A heavy welding portal runs on two floor tracks, each 12 m long. This part is the bed that joins the guide rails to the floor; two lengths make a track.

1. Measured from the track's middle line, it carries rail seats 76 mm wide at ±180 mm and a rack seat from 33 to 71 mm.
2. Each guide block presses down with up to 25 kN over a length of 139 mm.
3. The slab is plain concrete, uneven by up to 10 mm. The bed must be set level on it and then held for good by M20 floor anchors with 37 mm washers.
4. Before it is fixed, the bed may sag no more than 0.2 mm between supports.
5. A cable trough begins 410 mm from the middle line.
6. Bar comes in 6 m lengths.
7. Needed: 120 a year.

The bed has to be levelled first and loaded later, so it needs two sets of holes. Ten M16 threads, 1,200 mm apart in two rows, take levelling screws. Twenty 22 mm holes, 600 mm apart in the same rows, take the anchors once grout has filled the gap below.

I use S235 flat bar, 558.8 × 25.4 mm, sawn at 6,000 mm, so two pieces make a track and only the ends are cut. Over 1,200 mm, 25.4 mm plate sags 0.18 mm under its own weight even as a simple span, which meets the limit.

Both rows lie 250 mm from the middle. A 37 mm washer then clears the rail seat by 13 mm, and 29 mm of plate remains from hole centre to edge. The half width of 279 mm stays well clear of the trough. Under a block, 25 kN over 139 × 76 mm is 2.4 MPa, and the steel spreads it further before it reaches the grout.

The model, in CadQuery:

```python
"""Bed plate. It is levelled on its screws, grouted, and then drawn down by the anchors."""

import cadquery as cq

T25 = 25.4
CLEAR = {3: 3.4, 4: 4.5, 5: 5.5, 6: 6.6, 8: 9, 10: 11, 12: 13.5, 16: 17.5, 20: 22, 24: 28}  # ISO 273
BED_LENGTH = 6000
BED_WIDTH = 558.8
# x pitch, y pitch, x count, y count
ANCHORS = (600, 500, 10, 2)
LEVELLING_SCREWS = (1200, 500, 5, 2)

result = (
    cq.Workplane("XY")
    .box(BED_LENGTH, BED_WIDTH, T25, centered=(True, True, False))
    .faces(">Z")
    .workplane(origin=(0, 0, T25))
    .rarray(*ANCHORS)
    .hole(CLEAR[20])
    .faces(">Z")
    .workplane(origin=(0, 0, T25))
    .rarray(*LEVELLING_SCREWS)
    .hole(16)
)
```
